- Two side panels of a bench chiller need a tie across the front of their top edges. The same part must hold down the front of the top cover, where no screw may show.
- Datum: x from the cabinet's middle, y back from its front, z up from the bench.
- Side panels: inner faces at x ±108.8. Their top lips have undersides at z 406.8 and holes for M4 screws, driven from above, at x ±100, y 27.
- Front corner posts: inner edges at x ±80.5, reaching back to y 14.
- Top cover: a lip 160 mm wide hooks in from the front. It reaches y 8, with its upper face at z 405.0.
- Load: two people carry the chiller with 150 N each. Take all of one person's force as an outward pull.
- Indoors, out of sight; 1,000 a year.

A flat strip does both jobs, so there is nothing to fold. I laser-cut it from 1.21 mm galvanised steel, which needs no paint where nobody sees it.

The strip is 214 mm long and lies under the side panels' lips, 1.8 mm clear of each wall. It is 22 mm wide at the screws. There a 150 N pull gives 150 / ((22 - 5.4) × 1.21) ≈ 7.5 MPa, which is very little for steel.

A tongue 158 mm wide runs forward between the corner posts to y 3. The cover's lip slides 5 mm under it with about 0.6 mm of play, and so the cover's front cannot lift.

The two 5.4 mm holes take pressed-in M4 nuts, because the screws come from above and a loose nut below would be awkward to hold.

The model, in CadQuery:

```python
"""Brace."""

import cadquery as cq

WIDTH = 220
HEIGHT = 420
SIDES = (-1, 1)
T = 1.21
SKIRT = 12
EAVE = HEIGHT - SKIRT
PANEL_W = 160
FRAME_Y = 16
CLINCH_M4 = 5.4

BRACE_SCREWS = [(s * 100, 27) for s in SIDES]

brace = (
    cq.Workplane("XY", origin=(0, FRAME_Y, EAVE - 2 * T))
    .box(WIDTH - 6, 38 - FRAME_Y, T, centered=(True, False, False))
    .union(
        cq.Workplane("XY", origin=(0, 3, EAVE - 2 * T))
        .box(PANEL_W - 2, FRAME_Y - 3, T, centered=(True, False, False))
    )
    .edges("|Z")
    .fillet(1.5)
    .faces(">Z")
    .workplane(origin=(0, 0, 0))
    .pushPoints(BRACE_SCREWS)
    .hole(CLINCH_M4)
)

result = brace
```
